The last joint of a painting robot's wrist needs a ring that holds its bearing in the housing and carries the shaft seal that keeps paint out and grease in.

All heights run outward from the housing's end face, which is 102 mm across and has four M3 threads on a 94 mm circle. The bearing's outer ring is 86 mm outside and about 78 mm inside, and stands 3.02 mm proud of the face; the ring should squeeze it by that last 0.02 mm. The seal is 76 × 86 × 5 mm and runs on a 76 mm track. A turning flange, 80 mm across, begins at 14 mm.

For zeroing, a gauge with two 3 mm pins, 11 mm apart along the axis, enters the flange at 18 mm and this ring, midway between two screws.

The tool tilts the joint with up to 32 N m. Solvent and paint mist reach the outside. Make 200 a year.

Stacking what the ring must do gives its 13 mm: a 3 mm recess over the bearing, a 4 mm lip that presses on it, and a 6 mm pocket for the seal. That leaves 1 mm to the turning flange.

The recess fits round the bearing's outer ring and so centres the piece. Seal pocket and recess are both 86 mm and turned on one axis, so the seal runs true to the shaft. The lip's bore is 79.5 mm: it touches only the bearing's outer ring, and clears the 76 mm track.

The 8 mm wall outside takes the four M3 screws, with their heads sunk 3 mm. A tilt of 32 N m can come from any side; at worst it falls on two opposite screws, 94 mm apart, and is 340 N a screw. The gauge hole is at 7 mm, 5 mm deep, so it stays blind.

C45 is turned from tube, drilled and blackened. Steel lets so thin a lip clamp the bearing firmly.

CAD program (CadQuery, mm):

```python
"""J6 ring, for the wrist's last joint. z runs outward along the joint's axis, and the housing's end face is at z = 42."""

import math
import cadquery as cq

LEAD = 0.5  # lead-in chamfer
CLEARANCE = {3: 3.4}
JIG_POINT = 118

J6_BEARING_OUTSIDE, J6_BEARING_WIDTH = 86, 8
J6_SEAL_OUTSIDE = 86
J6_SEAT = 37
GAUGE_HOLE = (3, 5)  # each wrist axis is at zero when a gauge's two pins enter a hole on either side of its seam
J6_RING, J6_RING_AT, J6_RING_TOP, J6_RING_CIRCLE = 102, 42, 55, 94

J6_BEARING_END = J6_SEAT + J6_BEARING_WIDTH

# The half section of the ring, in the XZ plane
profile = [
    (J6_BEARING_OUTSIDE / 2, J6_RING_AT + LEAD),
    (J6_BEARING_OUTSIDE / 2 + LEAD, J6_RING_AT),
    (J6_RING / 2, J6_RING_AT),
    (J6_RING / 2, J6_RING_TOP - LEAD),
    (J6_RING / 2 - LEAD, J6_RING_TOP),
    (J6_SEAL_OUTSIDE / 2 + LEAD, J6_RING_TOP),
    (J6_SEAL_OUTSIDE / 2, J6_RING_TOP - LEAD),
    (J6_SEAL_OUTSIDE / 2, J6_RING_TOP - 6),
    (39.75, J6_RING_TOP - 6),
    (39.75, J6_BEARING_END),
    (J6_BEARING_OUTSIDE / 2, J6_BEARING_END),
]
ring = cq.Workplane("XZ").polyline(profile).close().revolve(360, (0, 0), (0, 1))

# Counterbored screw holes
ring = (
    ring.faces(">Z")
    .workplane(origin=(0, 0, J6_RING_TOP))
    .polarArray(J6_RING_CIRCLE / 2, 45, 360, 4)
    .cboreHole(CLEARANCE[3], 6, 3)
)

# Gauge hole, drilled inward from the rim on +y
d, depth = GAUGE_HOLE
point = d / 2 / math.tan(math.radians(JIG_POINT / 2))
gauge_hole = (
    cq.Workplane("YZ", origin=(0, J6_RING / 2, J6_RING_TOP - 6))
    .polyline([(0.5, 0), (0.5, d / 2), (-depth, d / 2), (-depth - point, 0)])
    .close()
    .revolve(360, (0, 0), (1, 0))
)

result = ring.cut(gauge_hole)
```
